Between each motor of a racing drone and its nylon mount we want a thin layer that protects the nylon from the motor's small, hot foot. Eight go on each craft, 480 a year.

The motor stands on four lobes of 2.9 mm radius, centred on a 16 mm circle, with an M3 screw through each. The mount has matching lobes of 4 mm radius. A ring on the mount, 8.7 mm outside and 1.8 mm high, must pass through the layer and still enter the motor's recess to centre it.

The screws stand 4 mm out of the mount, and the motor needs at least 2.5 mm of thread. Each screw clamps with about 250 N, and the motor lifts 14 N. The layer must not soften or creep when the motor is hot after a full-throttle burst.

Heat and steady pressure rule out a soft plastic, and metal would pass the heat straight on. Phenolic laminate stays hard when hot and conducts poorly. It comes as sheet, so the part is simply routed.

At 1 mm thick it leaves 3 mm of screw for the motor, and 0.8 mm of the centring ring still enters the recess. At 2 mm the ring would not reach the motor at all, and only 2 mm of thread would be left.

The outline follows the mount, with lobes of 3.7 mm radius round the screws. That widens the motor's 2.9 mm footing and stays 0.3 mm inside the nylon's edge. The four screw holes are 3.2 mm. The central hole is 9 mm, which gives the ring 0.15 mm of play all round.

CAD program (FreeCAD, mm):

```python
"""Motor plate."""

import math
import FreeCAD as App
import Part
from FreeCAD import Vector

M3_CLEAR = 3.2
MOTOR_PCD = 16  # the "16 x 16" motor base: four M3 on a 16 mm circle
CLAMP_HOLLOW_R = 5
MOTOR_PLATE_T, MOTOR_PLATE_LOBE_R, MOTOR_PLATE_HOLE_D = 1, 3.7, 9


def on_arm(angle, u, v=0):
    """x and y of a point that lies u out from the centre at that angle, and v across."""
    c, s = math.cos(math.radians(angle)), math.sin(math.radians(angle))
    return u * c - v * s, u * s + v * c


MOTOR_HOLES = [on_arm(a, MOTOR_PCD / 2) for a in (0, 90, 180, 270)]


def lobed(lobes, lobe_r):
    """An outline that runs anticlockwise round lobes (x, y, r), each blended into the next by a hollow of radius r."""
    hollows = []
    for (x0, y0, r), (x1, y1, _) in zip(lobes, lobes[1:] + lobes[:1]):
        a, b = Vector(x0, y0, 0), Vector(x1, y1, 0)
        out = (b - a).normalize().cross(Vector(0, 0, 1))
        centre = (a + b) * 0.5 + out * math.sqrt((r + lobe_r) ** 2 - ((b - a).Length / 2) ** 2)
        hollows.append([a + (centre - a).normalize() * lobe_r, centre - out * r, b + (centre - b).normalize() * lobe_r])
    edges = []
    for (x, y, _), before, after in zip(lobes, hollows[-1:] + hollows, hollows):
        crown = (after[0] - before[2]).normalize().cross(Vector(0, 0, 1))
        edges.append(Part.Arc(before[2], Vector(x, y, 0) + crown * lobe_r, after[0]).toShape())
        edges.append(Part.Arc(*after).toShape())
    return Part.Face(Part.Wire(edges))


def motor_outline(lobe_r):
    return lobed([(x, y, CLAMP_HOLLOW_R) for x, y in MOTOR_HOLES], lobe_r)


plate = motor_outline(MOTOR_PLATE_LOBE_R).extrude(Vector(0, 0, MOTOR_PLATE_T))
for x, y in MOTOR_HOLES:
    plate = plate.cut(Part.makeCylinder(M3_CLEAR / 2, MOTOR_PLATE_T, Vector(x, y, 0)))
plate = plate.cut(Part.makeCylinder(MOTOR_PLATE_HOLE_D / 2, MOTOR_PLATE_T))

result = plate
Part.show(result)
```
